- Closes one station of a pneumatic valve manifold until a valve is fitted: holds pressure, keeps dust out, and comes off with a screwdriver.
- Datum: the station's centre line, the front face (y = 0) and the flat valve face (z = 0).
- Five ports at y = 20.7 to 48.7, 7 mm apart. Each has a 5.7 mm rubber ring standing 0.3 mm proud.
- M2 threads at x = -3.5, y = 24 and x = 3.5, y = 45.4, for countersunk screws with 3 mm heads.
- From y = 72.5 the block steps down to z = -3.8. An electrical socket opens there at y = 81.5, inside a rubber frame with a 4.7 mm square opening and its top at z = -3.5.
- A clip slot at y = 8.3 to 12.6 must also be covered.
- Stations repeat every 10.5 mm, each with its own plate.
- Up to 1.05 MPa at all five ports; -10 to 50 °C.
- 100,000 a year.

Stiffness between the two screws decides the material. Each port pushes with 27 N (25.5 mm² x 1.05 MPa). Taken as a beam on its screws, a 1.2 mm aluminium plate bows about 0.06 mm, against 0.3 mm of gasket squeeze. Glass-filled PBT is about eight times less stiff; it would bow over 0.4 mm and open the middle port.

At 100,000 a year I die-cast it, which also gives the stepped tail without a second part. The tail drops 3.5 mm to the socket, where a 5 mm square plug enters the 4.7 mm opening and presses the rubber by 0.15 mm a side. That should keep dust out; it is to be tested.

The plate is 10.3 mm wide, which leaves 0.2 mm between neighbours. The screw heads sit 0.2 mm below the surface. Their recesses come within 0.1 mm of the plate's edge, too thin to cast, so a shallow notch opens each one to the side. The plate is painted.

The model, in CadQuery:

```python
"""Blanking plate. Shuts a station at full pressure until a valve takes its place; its tail plugs the socket and gives a grip.

Here x runs from the station's left edge, so its centre line is at x = PITCH / 2 = 5.25.
"""

import cadquery as cq

DRAFT = 0.5
CORE_R = 0.6
PITCH = 10.5
FACE_Z = 33.8
STEP_Z = 30
BLANK_T = 1.2
BLANK_L = 74
VALVE_Y, VALVE_SCREW_DY, VALVE_HOLE_D = 34.7, 21.4, 2.2
VALVE_SCREW_DX = 7
VALVE_SCREWS = [(PITCH / 2 + s * VALVE_SCREW_DX / 2, VALVE_Y + s * VALVE_SCREW_DY / 2) for s in (-1, 1)]
BLANK_HEAD_D = 3
BLANK_SUNK = 0.2
SOCKET_Y = 81.5
SOCKET_PLUG = 5
GROOVE_H = 1.2
SEAL_H = 1.5


def level(z):
    return cq.Workplane("XY", origin=(0, 0, z))


def drafted(u, v, width, height, z, depth):
    """A prism that narrows with the draft as it leaves the plane."""
    return level(z).center(u, v).rect(width, height).extrude(depth, taper=DRAFT)


tail, leg, end = STEP_Z + SEAL_H - GROOVE_H - FACE_Z, BLANK_L - BLANK_T, SOCKET_Y + SOCKET_PLUG / 2

plate = (
    cq.Workplane("YZ", origin=(0.1, 0, 0))
    .polyline([(0, 0), (leg - 0.1, 0), (leg, tail), (end, tail), (end, tail + BLANK_T), (BLANK_L + 0.1, tail + BLANK_T),
               (BLANK_L, BLANK_T), (0.8, BLANK_T), (0, BLANK_T - 0.8)])
    .close()
    .extrude(PITCH - 0.2)
)

plug = drafted(PITCH / 2, SOCKET_Y, SOCKET_PLUG, SOCKET_PLUG, tail, -GROOVE_H).edges("not #Z").fillet(CORE_R)
plate = plate.union(plug).faces("<Z").edges().chamfer(0.3)

plate = (
    plate.copyWorkplane(level(BLANK_T))
    .pushPoints(VALVE_SCREWS)
    .hole(BLANK_HEAD_D + 0.1, 2 * BLANK_SUNK - 0.05)
    .copyWorkplane(level(BLANK_T + 0.05 - 2 * BLANK_SUNK))
    .pushPoints(VALVE_SCREWS)
    .cskHole(VALVE_HOLE_D, BLANK_HEAD_D + 0.1, 90)
)

for x, (_, y) in zip((0, PITCH), VALVE_SCREWS):
    plate = plate.cut(drafted(x, y, 1.4, 2, BLANK_T, -2 * BLANK_SUNK))

result = plate
```
